If a fault heats the gas in a sealed switch tank, a thin bursting disc in the back wall opens at 0.9 bar. Something has to hold that disc on its seat, and that is this part. Sizes are from the vent's axis.

- The disc is 0.5 mm thick and 100 mm across, with six 6.6 mm holes on an 84 mm circle.
- Under it, the seat has a 50 mm vent, six M6 threads on the same circle and an O-ring lying between 56 and 64 mm diameter.
- The bolts are M6 × 16 with 1.6 mm spring washers. At least 6 mm of each must enter the seat, which is 10 mm deep.
- The disc must be pressed evenly on the O-ring, also between the bolts.
- The 50 mm vent must stay fully open.
- Gas thrust before bursting: 254 N.
- Outdoors for the switch's life, in rain and frost.
- 1,000 a year.

A disc only 0.5 mm thick cannot spread the load of six bolts that stand 42 mm apart, so this ring has to be the stiff member. It is a flat 304 ring, 6 mm thick, which is twelve times the disc. Bolt by bolt the gas thrust is small, 254 / 6 = 42 N, so the thickness serves even sealing and not strength.

It could not be much thicker with these bolts: 16 − 1.6 − 6 − 0.5 leaves 7.9 mm of thread in the seat.

The 50 mm bore matches the vent, so the ring does not narrow it, yet the ring still backs the disc over the whole width of the O-ring. The outside is 100 mm, like the disc, which leaves no thin edge exposed. The six 6.6 mm holes clear the M6 bolts.

Everything lies in one flat outline, so a laser cuts it complete with no tool to pay for at 1,000 a year. Stainless steel keeps rust away from the thin disc.

The model, in CadQuery:

```python
"""Relief ring."""

import cadquery as cq

RELIEF_D = 100
RELIEF_BORE = 50
RELIEF_CIRCLE = 84
RELIEF_RING_T = 6
hole = 6.6

result = (
    cq.Workplane("XY")
    .circle(RELIEF_D / 2)
    .circle(RELIEF_BORE / 2)
    .extrude(RELIEF_RING_T)
    .faces(">Z")
    .workplane(origin=(0, 0, RELIEF_RING_T))
    .polarArray(RELIEF_CIRCLE / 2, 0, 360, 6)
    .hole(hole)
)
```
